Four copper stems carry a transformer's 400 V output up through porcelain bushings. Design the connection from each stem to the bar below it. The bars grow as they warm, and that must not load the porcelain.

Sizes are in mm from the lower end and front face of the stem's palm.

- Palm: 63 wide at its face, 85 high, 20 thick, with two 13.5 holes for M12 bolts, 20 and 60 above its lower end.
- Bar: 60 wide, 8 thick, its top 50 below the palm. On three stems the bar's back face is 8 in front of the palm's face; on the neutral its front face is level with it. One design must suit both.
- Tank wall: 52 in front of the palm's face.

The current is 1443 A, with 25 kA for 2 s in a short circuit. The oil reaches 100 °C. At four a unit, that makes 2000 a year.

A solid bar would carry the current but also push on the porcelain. I use 16 copper foils of 60 x 0.5, laid up over a former and press-welded only at the ends. In between they bend singly, so the pack is 8³ / (16 x 0.5³) = 256 times softer than solid copper of the same 8 mm. The section is still 480 mm², or 3.0 A/mm².

Between bar and palm the foils bow forward by 14. That puts about 60 of copper into the 50 gap, and the bow takes up the bars' growth by bending. It leaves 30 to the tank wall.

Both ends lie in one plane. As the pack is 8 thick, its front meets the three phase bars and its back the neutral one, so one part serves all four.

The lower end laps its bar by 25 and is welded. The upper laps the palm by 80, with two 13.5 holes at 40, and is tinned for a lasting bolted contact.

The part in CadQuery (millimetres):

```python
"""Stem link. Welded to its bar and bolted to its stem. Its bow gives as the bars warm up, and keeps their thrust off the porcelain."""

from math import cos, radians, sin
import cadquery as cq

SKID_H = 60
SKID_Z = 25
FLOOR_T = 5
TRAY_H, WALL_H, TOP_BAND_H = 220, 1220, 58
FLANGE_T = 10
COVER_T = 8
GASKET_GAP = 4
FLOOR_Z = SKID_Z + SKID_H
TRAY_Z = FLOOR_Z + FLOOR_T
WALL_Z = TRAY_Z + TRAY_H
TOP_BAND_Z = WALL_Z + WALL_H
FLANGE_Z = TOP_BAND_Z + TOP_BAND_H
COVER_Z = FLANGE_Z + FLANGE_T + GASKET_GAP
TOP = COVER_Z + COVER_T
LV_RING_H = 26
CUSHION_T = 2
COLLAR_Z = -COVER_T - LV_RING_H - 2 * CUSHION_T
COLLAR_T = 12
PALM_H = 85
BAR_W = 60
BAR_T = 8
PHASE_BAR_Z, RISER_H = 1330, 95
LINK_HOLE, LINK_EDGE, LINK_PITCH = 13.5, 20, 40  # bar end 60
LINK_LAP = 2 * LINK_EDGE + LINK_PITCH
LINK_WELD_LAP = 25
BOW_R = 14
BOW_ANGLE = 60
RISER_TOP, PALM_Z = PHASE_BAR_Z + RISER_H, TOP + COLLAR_Z - COLLAR_T - PALM_H
LINK_FREE = PALM_Z - RISER_TOP


def polar(radius, angle):
    return radius * cos(radians(angle)), radius * sin(radians(angle))


def link_pack():
    """Copper foils, press-welded at both ends. They lie along y and bow toward +z.

    +y is up and +z forward. The origin is 25 below the palm's lower end and 4 in front of its face, in the middle of the pack."""
    ends = (LINK_FREE / 2 + LINK_WELD_LAP, LINK_FREE / 2 + LINK_LAP)
    run, _ = polar(BOW_R, 90 - BOW_ANGLE)
    half_t = BAR_T / 2
    outer_y, outer_z = polar(BOW_R + half_t, 90 - BOW_ANGLE)
    inner_y, inner_z = polar(BOW_R - half_t, 90 - BOW_ANGLE)
    return (
        cq.Workplane("YZ")
        .moveTo(-ends[0], half_t)
        .lineTo(-2 * run, half_t)
        .tangentArcPoint((-outer_y, outer_z), relative=False)
        .threePointArc((0, BOW_R + half_t), (outer_y, outer_z))
        .tangentArcPoint((2 * run, half_t), relative=False)
        .lineTo(ends[1], half_t)
        .lineTo(ends[1], -half_t)
        .lineTo(2 * run, -half_t)
        .tangentArcPoint((inner_y, inner_z), relative=False)
        .threePointArc((0, BOW_R - half_t), (-inner_y, inner_z))
        .tangentArcPoint((-2 * run, -half_t), relative=False)
        .lineTo(-ends[0], -half_t)
        .close()
        .extrude(BAR_W / 2, both=True)
    )


holes = (
    cq.Workplane("XY", origin=(0, (LINK_FREE + LINK_LAP) / 2, 0))
    .rarray(1, LINK_PITCH, 1, 2)
    .circle(LINK_HOLE / 2)
    .extrude(BAR_T, both=True)
)

result = link_pack().cut(holes)
```
